- Purpose: the bottom of a scanning slot round a robot's front. It carries the laser scanner and fastens the welded front cover to the frame.
- Datum: the body's middle; x forward, y left.
- Cover: 716 x 600 mm outside, corner radius 110 mm, 1.5 mm steel. It begins at x 193, where the slot's 2 mm back wall stands on this part.
- Scanner: 190 g, centred at (290.4, 232.4) and turned 45 degrees. It has M3 threads at the corners of a 62 mm square.
- Frame: two 30 mm square posts at (170, ±165). Pads beside them have M4 threads at (170, ±131) and (170, ±199), with shims for height.
- Deck: it lies 101 mm above this floor's top face, and four M4 screws hold the cover's top rims to it. The cover's lower edge hangs 44 mm below the same face.
- The cover needs 2 mm of sideways adjustment. Screw washers are 12 mm wide.
- Loads: the front weighs 4 kg; bumps push it back with up to 580 N.
- 300 a year, indoors.

Four fixing points lie behind the cover's rear edge, on both sides of two posts. Rather than add brackets, I let the floor itself grow four ears, so floor and fixings are one flat laser-cut part.

It is 1.5 mm DC01, the same thickness as the cover, which suits the weld round its edge. The outline follows the inside of the cover and ends at x 193.

The ears are 26 mm wide and reach back to x 160. They pass the posts with 6 mm to spare. Their 8 mm holes let M4 screws shift by 2 mm each way, and the wide washers still cover them. A bump of 580 N at the floor's height is 145 N an ear, in the plane of the sheet, where it is stiffest. A higher or lower bump also tips the cover, which would bend the ears, so they rely on the deck's screws to hold its top. At the cover's lower edge the ears then take 580 x (101 + 44) / 101 = 833 N, or 208 N each: under 8 MPa in the 18 x 1.5 mm left beside a hole.

Four 3.4 mm holes place the scanner at 45 degrees in the left corner.

The part in CadQuery (millimetres):

```python
"""Slot floor."""

import cadquery as cq

SIDES = (1, -1)  # left, right
CLEAR = {3: 3.4, 4: 4.5, 5: 5.5, 6: 6.6, 8: 9}  # clearance holes, ISO 273
BODY_L, BODY_W, CORNER_R = 716, 600, 110
SKIN = 1.5
SEAM = 2
CORNER_X, CORNER_Y = BODY_L / 2 - CORNER_R, BODY_W / 2 - CORNER_R
NOSE_X = 191
FOOT_TAB_BORE = 8
LIDAR_OUT = 60
LIDAR = (
    cq.Workplane("XY", origin=(CORNER_X, CORNER_Y, 0))
    .transformed(rotate=(0, 0, 45))
    .center(LIDAR_OUT, 0)
)
LIDAR_HOLES = [(a * 31, b * 31) for a in SIDES for b in SIDES]
TUBE = 30
RAIL_Y = 165
POST_X = 170
DECK_PAD, DECK_PAD_HOLE = (30, 26), 19
FLOOR_SCREWS = [(POST_X, s * RAIL_Y + k * (TUBE / 2 + DECK_PAD_HOLE)) for s in SIDES for k in SIDES]


def shifted(points, x, y=0):
    return [(u + x, v + y) for u, v in points]


ears = (
    cq.Workplane("XY")
    .pushPoints(shifted(FLOOR_SCREWS, 50 / 2 - 10))
    .box(50, DECK_PAD[1], SKIN, centered=(True, True, False))
    .edges("|Z")
    .fillet(6)
)

floor = (
    cq.Workplane("XY", origin=(NOSE_X + SEAM, 0, 0))
    .box(
        BODY_L / 2 - SKIN - (NOSE_X + SEAM),
        BODY_W - 2 * SKIN,
        SKIN,
        centered=(False, True, False),
    )
    .edges("|Z and >X")
    .fillet(CORNER_R - SKIN)
    .union(ears)
    .copyWorkplane(cq.Workplane("XY"))
    .pushPoints(FLOOR_SCREWS)
    .circle(FOOT_TAB_BORE / 2)
    .cutBlind(SKIN)
    .copyWorkplane(LIDAR)
    .pushPoints(LIDAR_HOLES)
    .circle(CLEAR[3] / 2)
    .cutBlind(SKIN)
)

result = floor
```
